- Carries torque from a servo's shaft coupler to a track wheel, and lets the wheel come off for repair.
- Datum: the coupler's end toward the servo, on the shaft axis.
- Coupler: steel, 12 mm across, 10 long, bored 6 mm. It has an M3 cross thread 6.5 from the datum, for a screw 6 mm long.
- The servo's fixed collar ends 0.3 mm before the datum.
- Wheel: inner face at 9.6, with a central recess 16.4 across and 2.2 deep. Four M2.5 threads on a 13.5 mm radius, 90° apart, for screws 8 mm long.
- Torque 0.22 N m; bending 0.65 N m when the track is knocked from the side.
- 40 a year, dry rooms.

The hub joins a 12 mm coupler to screws on a 13.5 mm radius, so it is a boss with four arms. Overhanging arms and a spigot would need supports in filament printing. Nylon powder printing needs none, and 40 a year pay for no mould.

The bore is reamed to 12.03 mm to slide over the coupler. The 16 mm boss runs on 2 mm past the arms as a spigot in the wheel's recess. A flat pad puts the lock screw's head 9 mm from the axis, so a 6 mm screw ends level with the coupler's bore. The screw stands between two arms, where a key can reach it.

The arms are 4 mm thick at the screws, with gussets down to the boss. Bending of 0.65 N m puts up to 650 / 27 = 24 N on a screw, and less than 4 MPa in an arm.

CAD program (build123d, mm):

```python
"""Star hub. z = 0 is the face toward the servo; the lock screw lies along x, and draws the hub tight against the coupler."""

import math
from build123d import *

LEAD_IN = 0.4
FREE = 0.03  # the bore is reamed so much over the coupler's diameter
M25_CLEAR = 2.9
TRACK_IN = 51.5
SPLINE_TOP = 15.4
COUPLER_D = 12
SOCKET_DEPTH = 3.5
LOCK_AT, LOCK_SEAT, LOCK_PAD, LOCK_HOLE = 6.5, 9, 6, 3.2  # the screw that pins the hub to the coupler: along it, from its axis, pad, hole
STAR_BOSS_D, STAR_T, GUSSET_R = 16, 4, 11
STAR_SCREW_R, STAR_TIP, STAR_ROOT, STAR_END, STAR_ARMS = 13.5, 16.5, 9.5, 5.6, 4
STAR_PILOT = 2  # spigot in the wheel
ARM_START = 180 / STAR_ARMS  # the lock screw stands between two arms
WALL_OUT = 30
STAR_IN = WALL_OUT + SPLINE_TOP - SOCKET_DEPTH  # the faces of coupler and hub toward the servo
STAR_L = TRACK_IN + STAR_PILOT - STAR_IN
UP = (Align.CENTER, Align.CENTER, Align.MIN)
DOWN = (Align.CENTER, Align.CENTER, Align.MAX)

face, bore = TRACK_IN - STAR_IN, (COUPLER_D + FREE) / 2
with BuildPart() as hub:
    with BuildSketch() as arms:
        with PolarLocations(0, STAR_ARMS, ARM_START):
            Polygon((0, -STAR_ROOT / 2), (STAR_TIP, -STAR_END / 2), (STAR_TIP, STAR_END / 2), (0, STAR_ROOT / 2), align=None)
        fillet(arms.vertices().filter_by(lambda v: math.hypot(v.X, v.Y) > STAR_SCREW_R), 1.5)
        with PolarLocations(STAR_SCREW_R, STAR_ARMS, ARM_START):
            Circle(M25_CLEAR / 2, mode=Mode.SUBTRACT)
    extrude(amount=face)
    with BuildSketch(Plane.XZ):  # a gusset runs from each arm down the boss
        Polygon((bore, 0), (GUSSET_R, face - STAR_T), (2 * STAR_TIP, face - STAR_T), (2 * STAR_TIP, 0), align=None)
    revolve(axis=Axis.Z, mode=Mode.SUBTRACT)
    Cylinder(STAR_BOSS_D / 2, STAR_L, align=UP)
    chamfer(hub.edges().group_by(Axis.Z)[-1], LEAD_IN)
    with Locations(Plane((LOCK_SEAT, 0, LOCK_AT), z_dir=(1, 0, 0))):
        Cylinder(LOCK_PAD / 2, LOCK_SEAT - bore, align=DOWN)
        Hole(LOCK_HOLE / 2, LOCK_SEAT)
    with Locations(Rot(180, 0, 0)):
        CounterSinkHole(bore, bore + LEAD_IN, counter_sink_angle=90)

result = hub.part
```
